The brush heads of a panel-washing robot are set for height by swinging them about a rod, and then clamped. At each side of a head, a fixed M6 stud stands out of a track plate, parallel to the rod and 79 mm from it, and passes through a printed plastic bracket 22 mm thick. This part lines the bracket there. It must let the head swing 8° in all, stop it at both ends, and take the clamping force of about 5 kN between the plate and a nut with an 18 mm washer. Lifting the robot tries to slide the joint with about 100 N. It works in spray, and 160 are needed a year.

Over 8° at 79 mm the stud moves 11 mm, so a 6 mm stud needs an opening 17 mm long. A standard box tube of 20 x 10 x 1.5 mm has exactly that inside, and its 7 mm width leaves room for the slight arc of the path. Its end walls become the stops, with no machining.

The bracket must not be squeezed, as plastic would creep and let the head sink. The piece is therefore 22.5 mm long, half a millimetre more than the bracket, and the nut closes on metal only. The washer covers about 48 mm² of tube wall, so 5 kN gives roughly 105 MPa, which 6063-T6 bears. Even at a friction of 0.15 one face holds 750 N against the 100 N. Sawing and tumbling are all it needs.

The model, in build123d:

```python
"""Height sleeve. The stud travels in it from end to end, and the nut clamps it to the track plate"""

from build123d import *

BRACKET_T = 22
LIMITER_L, LIMITER_W, LIMITER_SKIN, LIMITER_PROUD = 20, 10, 1.5, 0.5  # the height nut closes on a piece of box tube, and not on the print
LIMITER_T = BRACKET_T + LIMITER_PROUD

with BuildPart() as p:
    with BuildSketch():
        Rectangle(LIMITER_W, LIMITER_L)
        Rectangle(LIMITER_W - 2 * LIMITER_SKIN, LIMITER_L - 2 * LIMITER_SKIN, mode=Mode.SUBTRACT)
    extrude(amount=LIMITER_T / 2, both=True)

result = p.part
```
